- Shows the charge lamps inside a drone's battery through its side wall.
- Datum: inner face of that wall, at the middle of the slot.
- Slot: 13.2 mm long, 1.75 mm high, corners of 0.6 mm; wall 1.2 mm thick.
- The lamps sit in a row on a circuit board whose edge stands 1.7 mm behind the wall and whose top lies 1.0 mm below the slot's middle.
- The outside should feel smooth and keep out dust.
- Put in from inside before the case is closed. It sees pocket knocks and 0 to 40 °C.
- One in each battery, 50,000 a year.

One clear bar across all the lamps is quicker to fit than a guide for each, and the lamps sit close enough behind it. I mould it in polycarbonate, which is clear and survives knocks, in a polished mould.

The front part is 13 x 1.6 mm, 0.1 mm clear at each end of the slot and less above and below. It is 1.25 mm long and so ends about flush with the outer wall.

Behind the wall a flange, 15 mm long and 1 mm thick, stops it from being pushed out. It overlaps the slot by 0.9 mm at each end, and that is where the adhesive holds it. Above and below it hardly overlaps: by about 0.08 mm with the guide in the middle of the slot, and by nothing along one side if it rests on the slot's edge. Fine dust could creep past there. So a thin bead of adhesive also runs along both long edges of the flange, in the corner with the wall. The flange ends 0.7 mm short of the board's edge, so board and guide don't touch when the case is closed.

The part in CadQuery (millimetres):

```python
"""Light guide."""

import cadquery as cq

WALL = 1.2
GAUGE = (13, 1.6)

guide = (
    cq.Workplane("XY")
    .rect(GAUGE[0] + 2, GAUGE[1] + 0.3)
    .extrude(-1)
    .edges("|Z")
    .fillet(0.4)
)
guide = guide.union(
    cq.Workplane("XY")
    .rect(*GAUGE)
    .extrude(WALL + 0.05)
    .edges("|Z")
    .fillet(0.6)
)

result = guide
```
